One washer design should serve three shaft ends in a gantry robot, each with an M8 thread in its centre. The screw clamps with about 10 kN.

Place 1, a belt idler: the washer holds a bearing's inner ring, 20 to 27 mm in diameter, whose face lies 2 mm inside the turning idler's face. The opening round it is 42 mm wide and should be covered against dust. The pin ends 0.5 mm below the ring.

Place 2, a belt pulley with a 22 mm bore: the clamped face lies 2 mm deep in a 50 mm recess, and the shaft ends 1 mm below it.

Place 3, a pinion with a 22 mm bore and a flat end: the shaft again ends 1 mm short, and the tooth roots lie on 45 mm.

Bore and keyway take up part of the face in the last two. We need 360 a year.

The washer must press on a small ring yet cover a wide opening, so it has two steps. A boss of 26 mm does the clamping: it stays inside the bearing ring's 27 mm and still overlaps a 22 mm bore by 2 mm all round. Less the keyway, that is about 139 mm2, or 72 N/mm2 at 10 kN.

The boss is 2.5 high. Where the clamped face lies 2 mm deep, the flange then runs 0.5 mm clear of the turning idler. The flange is 42 mm across, as wide as the idler's opening, and stays within the pinion's tooth roots. It is 3 thick, with its outer edge broken by 0.5.

A 9 mm hole passes the M8 screw. All surfaces are round about one axis, so I turn it from free-cutting 11SMnPb30 bar and blacken it.

CAD program (CadQuery, mm):

```python
"""End washer."""

import cadquery as cq

CLEARANCE = {3: 3.4, 4: 4.5, 5: 5.5, 6: 6.6, 8: 9, 10: 11, 12: 13.5, 16: 17.5}
LEAD_IN = 0.5
IDLER_SHOULDER_D = 26
WASHER_D, WASHER_T, WASHER_BOSS = 42, 3, 2.5

top, hole = WASHER_BOSS + WASHER_T, CLEARANCE[8]

result = (
    cq.Workplane("XY")
    .circle(IDLER_SHOULDER_D / 2)
    .extrude(WASHER_BOSS)
    .union(
        cq.Workplane("XY", origin=(0, 0, WASHER_BOSS))
        .circle(WASHER_D / 2)
        .extrude(WASHER_T)
        .faces(">Z")
        .edges()
        .chamfer(LEAD_IN)
    )
    .cut(cq.Workplane("XY").circle(hole / 2).extrude(top))
)
```
